A plastic roller under the nose of a small robot car needs an axle. The roller has a 3.75 mm bore, is 19 mm long and turns between two ABS cheeks, each with a 3.7 mm hole; the cheeks' outer faces are 23.8 mm apart and their inner faces 20 mm. The axle goes in from one side, stays still while the roller turns, and must not come out in pupils' hands. When the controller is pushed into the car, the roller passes 15 N into it, at worst at mid-length. There is no lubrication, and the car is used indoors. Production is 20,000 a year.

A plastic roller that runs dry wants a slippery axle, and acetal is that, and stiff enough. With 15 N in the middle of a 22 mm span, the moment is 15 x 22 / 4 = 82 N mm; on a 3.5 mm round that is about 20 MPa, a third of what acetal takes.

The shank is 3.5 mm, 0.2 mm under the cheeks' holes, so it pushes in by hand. A head of 4.4 mm stops it at one cheek. At the other, the tail is formed hot into a 5 mm button, 1.4 mm thick, so there is no clip or screw for a pupil to lose. The drawback is that the pin must be cut to change the roller.

It is injection moulded, lying in the parting plane. The shank therefore needs no draft and is the same diameter from cheek to cheek.

The model, in build123d:

```python
"""Roller pin."""

import math
from build123d import *

DRAFT = 0.8
LEAN = math.tan(math.radians(DRAFT))
TYRE_R = 21.5
AXLE_Z = TYRE_R
MOTOR_H = 10
BOARD_T, BOARD_TOP = 1.6, AXLE_Z - MOTOR_H / 2
BOARD_Z = BOARD_TOP - BOARD_T
ROLLER_R = 6
PIN_D = 3.5
PIN_HEAD_D, PIN_HEAD_L, PIN_SET_D, PIN_SET_L = 4.4, 2.6, 5, 1.4  # the end at -x is hot-staked, and drawn as it is afterwards
CHEEK_X = 12


def outline(corners, plane=Plane.XY):
    """A face on the plane from corners (x, y) or (x, y, radius)."""
    points, ends = [Vector(c[0], c[1]) for c in corners], []
    for k, corner in enumerate(corners):
        p, r = points[k], corner[2] if len(corner) > 2 else 0
        a, b = (points[k - 1] - p).normalized(), (points[(k + 1) % len(points)] - p).normalized()
        half = math.radians(a.get_angle(b)) / 2
        reach = r / math.tan(half)
        ends.append((p + a * reach, p + (a + b).normalized() * (r / math.sin(half) - r), p + b * reach) if r else (p, None, p))
    edges = []
    for (start, middle, end), following in zip(ends, ends[1:] + ends[:1]):
        if middle is not None:
            edges.append(Edge.make_three_point_arc(start, middle, end))
        if (following[0] - end).length > 1e-6:
            edges.append(Edge.make_line(end, following[0]))
    face = Face(Wire(edges))
    return plane * (face if face.normal_at().Z > 0 else -face)


PIN_HALF = CHEEK_X - (BOARD_Z - ROLLER_R - PIN_SET_D / 2) * LEAN
PIN_HEAD = [(0, PIN_HALF + PIN_HEAD_L), (PIN_HEAD_D / 2 - 0.5, PIN_HALF + PIN_HEAD_L, 1), (PIN_HEAD_D / 2, PIN_HALF), (PIN_D / 2, PIN_HALF)]
tail = [(PIN_D / 2, -PIN_HALF), (PIN_SET_D / 2, -PIN_HALF), (PIN_SET_D / 2, -PIN_HALF - PIN_SET_L, 1), (0, -PIN_HALF - PIN_SET_L)]

with BuildPart() as pin:
    revolve(outline([(x, r, *rest) for r, x, *rest in PIN_HEAD + tail]), Axis.X)

result = pin.part
```
